A touch panel drops into an opening in a metal console from the front, and clips behind must keep it there. Four per machine, 1,200 a year.

Datum: the clip's screw axis, on the console's rear face; mm.

- The rim of the panel's body ends level with that face and has an M4 thread 8 deep at the datum. From 10 inward of the datum, away from the opening's edge, the panel's back stands 10 proud of the rim.
- The edge of the opening is 5 away. Beyond it lies a flat land 14 wide, then another opening that must stay free.
- The panel weighs about 0.5 kg. Pushes from the front go into its bezel, so the clip only resists lifting and rattle.
- It must be possible to turn the clip into place with the screw started.

Rim and console end at the same level, so the clip can be flat and needs no step. I laser-cut it from 2 mm DC01 steel, tumble off the burrs and zinc plate it.

It measures 22 x 12 mm, with a 4.5 mm hole set 5 mm off its middle. The long end reaches 16 mm from the screw. It crosses the 5 mm to the opening's edge and bears on 11 mm of the 14 mm land. The short end is only 6 mm, and its corners sweep 7.7 mm from the screw, so it turns clear of the panel's raised back at 10 mm. The panel goes in first; then the clip, held by its started screw with the long end along the opening's edge, swings a quarter turn outward until the long end lies over the land.

The load is a few newtons, far below what 2 mm steel carries over 5 mm. The 2 mm corner radii keep it from catching leads.

The model, in CadQuery:

```python
"""Panel clip."""

import cadquery as cq

CLEARANCE = {3: 3.4, 4: 4.5, 5: 5.5, 6: 6.6}

CLIP_SIZE, CLIP_T, CLIP_OFFSET = (22, 12), 2, 5
CLIP_SCREW_M = 4

clip = (
    cq.Workplane("XY")
    .center(CLIP_OFFSET, 0)
    .rect(*CLIP_SIZE)
    .extrude(CLIP_T)
    .edges("|Z")
    .fillet(2)
)
clip = clip.cut(cq.Workplane("XY").circle(CLEARANCE[CLIP_SCREW_M] / 2).extrude(CLIP_T))

result = clip
```
